- Joins four units on a robot forearm's turning axis. Datum: that axis, and the elbow collar's front face as z = 0.
- Elbow collar: 205 outside, milled bore 124, twelve M6 threads on a 190 circle.
- Gear case, inside the collar: face at z = −4, bored recess 80 wide and 6 deep, six M6 threads on a 98 circle. It holds semi-fluid grease, which must stay in.
- Reducer: seat at z = +12, spigot 70, twelve M5 screws on a 115 circle. Its face carries an O-ring, 71 inside with a 1.5 cord, which needs a flat seat. Shafts pass through its middle.
- Forearm bearing: outer ring's back at z = +10, recess 174 wide. Its M6 screws go on into the collar.
- Loads: 390 N m from the reducer; up to 3.9 kN m in tilt from the bearing.
- 300 a year.

Four units have to share one axis, so the part is a turned disc with a spigot or bore for each. The 80 and 124 spigots and the 70 bore are cut in one chucking. The 80 spigot has 0.04 mm of play in its bored recess; the 124 spigot has 0.14, because its seat is milled.

6061-T6 is strong enough, as the bearing's screws clamp the 10 mm rim flat between ring and collar. The reducer's M5 threads are 11 mm deep, over two diameters, to suit aluminium. At 390 N m each of the twelve screws answers for only 570 N of grip.

The gear case's screw heads are sunk 7 mm, because the reducer sits over them. An O-ring groove round the 80 spigot keeps the grease in and leaves 3.8 mm of wall. At the other end the reducer's own O-ring seals, on the flat between the 70 bore and the sunk heads.

The part in FreeCAD (millimetres):

```python
"""J4 adapter."""

import math
import FreeCAD as App
import Part
from FreeCAD import Vector

PLAY, WIDE_PLAY = 0.04, 0.14  # off a spigot's diameter: in a bored seat, and in a milled one
COLLAR_R = 102.5
COLLAR_BORE = 124
ADAPTER_T = 12
CASE_RECESS = 80
J4_RING_PILOT = 174
J4_RING_SUNK = 2
PITCH = {3: 0.5, 4: 0.7, 5: 0.8, 6: 1, 8: 1.25, 10: 1.5, 12: 1.75, 16: 2, 20: 2.5}
CLEAR = {3: 3.4, 4: 4.5, 5: 5.5, 6: 6.6, 8: 9, 10: 11, 12: 13.5, 16: 17.5, 20: 22}
HEAD = {3: 5.5, 4: 7, 5: 8.5, 6: 10, 8: 13, 10: 16, 12: 18, 16: 24, 20: 30}
Z = Vector(0, 0, 1)


def polar(r, angle):
    return r * math.cos(math.radians(angle)), r * math.sin(math.radians(angle))


def ring(d, count, start=0):
    return [polar(d / 2, start + 360 * k / count) for k in range(count)]


def turned(profile):
    """Revolves points (radius, z) about z."""
    points = [Vector(r, 0, z) for r, z in profile]
    return Part.Face(Part.makePolygon(points + points[:1])).revolve(Vector(0, 0, 0), Z, 360)


def steps(z0, *lands, bore=0):
    """The profile of a stepped shaft from z0: (diameter, to z) for each land."""
    starts = [z0, *(z for _, z in lands)]
    return [(bore / 2, z0), *(p for (d, z), a in zip(lands, starts) for p in ((d / 2, a), (d / 2, z))), (bore / 2, starts[-1])]


def holes(points, profile):
    tool = turned(profile)
    return [tool.translated(Vector(x, y, 0)) for x, y in points]


def clear(z, points, m, depth, sink=0):
    lands = [(CLEAR[m], z)]
    if sink > 0:
        lands.append((HEAD[m] + (1 if m < 8 else 2), z + sink))
    return holes(points, steps(z - depth, *lands))


def tapped(z, points, m, depth):
    drill = round(m - PITCH[m] + 0.01, 1)
    return holes(points, steps(z - depth - 3 * PITCH[m], (drill, z - depth), (m, z)))


GLANDS = {3: (4, 2.3), 1.5: (2, 1.15)}  # an O-ring groove's width and depth, by the cord


def pilot_groove(d, z):
    """For an O-ring round a spigot, with its middle at z."""
    wide, deep = GLANDS[1.5]
    bottom = d - 2 * deep
    return turned(steps(z - wide / 2, (bottom + 4, z + wide / 2), bore=bottom))


def bored(d, z0, z1, lead=0.5):
    """The inner side of a turned profile, from z1 back to z0, with a lead-in at each end."""
    return [(d / 2 + lead, z1), (d / 2, z1 - lead), (d / 2, z0 + lead), (d / 2 + lead, z0)]


J4_BOLTS = ring(190, 12, 15)
GEAR_CASE_BOLTS = ring(98, 6)
J4_SPIGOT, ADAPTER_RIM = 70, ADAPTER_T - J4_RING_SUNK
J4_ADAPTER = [(CASE_RECESS / 2 - 0.5, -9), ((CASE_RECESS - PLAY) / 2, -8.5), ((CASE_RECESS - PLAY) / 2, -4), (COLLAR_BORE / 2 - 0.5, -4), ((COLLAR_BORE - WIDE_PLAY) / 2, -3.5),
              ((COLLAR_BORE - WIDE_PLAY) / 2, 0), (COLLAR_R, 0), (COLLAR_R, ADAPTER_RIM - 1), (COLLAR_R - 1, ADAPTER_RIM), ((J4_RING_PILOT - PLAY) / 2, ADAPTER_RIM),
              ((J4_RING_PILOT - PLAY) / 2, ADAPTER_T - 0.4), (J4_RING_PILOT / 2 - 0.4, ADAPTER_T), *bored(J4_SPIGOT, -9, ADAPTER_T)]
ADAPTER_GROOVE = pilot_groove(CASE_RECESS, -6.4)
J4_UNIT_BOLTS = ring(115, 12, 15)
J4_ADAPTER_HOLES = [*clear(5, GEAR_CASE_BOLTS, 6, 9, ADAPTER_T - 5), *tapped(ADAPTER_T, J4_UNIT_BOLTS, 5, 11), *clear(ADAPTER_RIM, J4_BOLTS, 6, ADAPTER_RIM)]


def make_j4_adapter():
    part = turned(J4_ADAPTER)
    part = part.cut(ADAPTER_GROOVE)
    return part.cut(J4_ADAPTER_HOLES)


result = make_j4_adapter()
Part.show(result)
```
